The bow frame of a catamaran carries instruments across both hulls. This is its foremost cross member, and it also meets the trailer's bow stop.

From the bar's middle, in mm:
- Hull decks below: one upright M8 bolt into each, at ±532.5.
- Two 45 mm square aluminium side members run aft from its rear face, centred at ±532.5, and are welded on.
- An instrument rail lies on the side members just behind the bar, 45 above the decks. Its aluminium lugs are welded to the bar's top at ±510.
- Front face: two catches at ±350, each held by four M6 screws, ±54 along and ±11 up and down. The inside can't be reached.
- Front face: trailer pads press at ±112, together with 3.4 kN in hard braking.
- Salt spray.
- Quantity: 12 a year.

Braking decides the section. The pads push 1.72 kN each, 420 mm inside the hull bolts, which makes 722 N m. A 45 × 45 × 3 mm tube has a modulus of 6.6 cm³, so it sees 109 MPa, within what 6063-T6 bears. The 45 mm height also matches the side members, which fill the space between deck and rail. The tube is welded to its neighbours, so it is aluminium like them, sawn to 1,110 mm, flush with the side members' outer faces.

Each M8 bolt would crush a hollow tube. The hole is therefore 14.5 mm in the top wall, which lets a sleeve in, and 9 mm in the bottom wall, on which the sleeve stands.

The catches' screws can't have nuts inside. Eight 9 mm holes in the front wall take M6 rivet nuts. They start 296 mm from the middle, where the bending moment has dropped to 406 N m.

The model, in build123d:

```python
"""Front bar. The origin is its middle; z runs along it to port, y is up and x points aft."""

import math
from build123d import *

X, Y, Z = Vector(1, 0, 0), Vector(0, 1, 0), Vector(0, 0, 1)
SIDES = (1, -1)  # port, starboard
CLEAR = {3: 3.4, 4: 4.5, 5: 5.5, 6: 6.6, 8: 9, 10: 11, 12: 13}
RIVET_NUT = {6: 9, 8: 11}  # hole for each thread
SLEEVE = {8: (14, 2.5), 10: (18, 3), 12: (18, 2.5)}  # outside diameter and wall of the sleeve for each bolt
FRAME_TUBE, FRAME_HALF = (45, 45, 3, 3), 555
SIDE_BAR_X = FRAME_HALF - FRAME_TUBE[0] / 2
SPLICE_X = 350
SPLICE_SCREW = (54, 11)


def tan(degrees):
    return math.tan(math.radians(degrees))


def facing(at, way, x_way=None):
    """The place whose z axis points along way."""
    way = Vector(way)
    return Plane(Vector(at), x_way or (X if abs(way.normalized().X) < 1e-6 else Y.cross(way) if abs(way.normalized().Y) < 1e-6 else Z.cross(way)), way).location


def bores(d, points, way, depth):
    with Locations(*[facing(at, way) for at in points]):
        Cylinder(d / 2, depth, align=(Align.CENTER, Align.CENTER, Align.MIN), mode=Mode.SUBTRACT)


def sleeved(size, points, way, depth):
    """Bolt holes through a box tube; the first wall lets a sleeve in."""
    bores(CLEAR[size], points, way, depth)
    bores(SLEEVE[size][0] + 0.5, points, way, depth / 2)


def both(half, middle=0):
    return middle - half, middle + half


def corners(x, y, at=(0, 0)):
    return [(at[0] + i * x, at[1] + j * y) for j in (-1, 1) for i in (-1, 1)]


def mitred(section, ends, mitres=(0, 0), bevels=(0, 0)):
    """A section drawn along z between two saw cuts, each turned about y by its mitre and about x by its bevel."""
    extrude(section.moved(Pos(0, 0, ends[0] - 300)), ends[1] - ends[0] + 600, dir=Z)
    for z, mitre, bevel, keep in zip(ends, mitres, bevels, (Keep.TOP, Keep.BOTTOM)):
        split(bisect_by=Plane((0, 0, z), (0, 1, tan(bevel)), (-tan(mitre), -tan(bevel), 1)), keep=keep)


def box_tube(tube, ends, mitres=(0, 0)):
    """A length of box section (w along x, h along y, wall, corner radius) along z."""
    w, h, wall, radius = tube
    with BuildSketch() as section:
        RectangleRounded(w, h, radius)
        if radius > wall:
            RectangleRounded(w - 2 * wall, h - 2 * wall, radius - wall, mode=Mode.SUBTRACT)
        else:
            Rectangle(w - 2 * wall, h - 2 * wall, mode=Mode.SUBTRACT)
    mitred(section.sketch, ends, mitres)


BAR = FRAME_TUBE[0] / 2
SPLICE_SCREWS = [xy for s in SIDES for xy in corners(*SPLICE_SCREW, (s * SPLICE_X, 0))]

with BuildPart() as p:
    box_tube(FRAME_TUBE, both(FRAME_HALF))
    sleeved(8, [(0, BAR, s * SIDE_BAR_X) for s in SIDES], -Y, 2 * BAR)
    bores(RIVET_NUT[6], [(-BAR, z, x) for x, z in SPLICE_SCREWS], X, FRAME_TUBE[2])

result = p.part
```
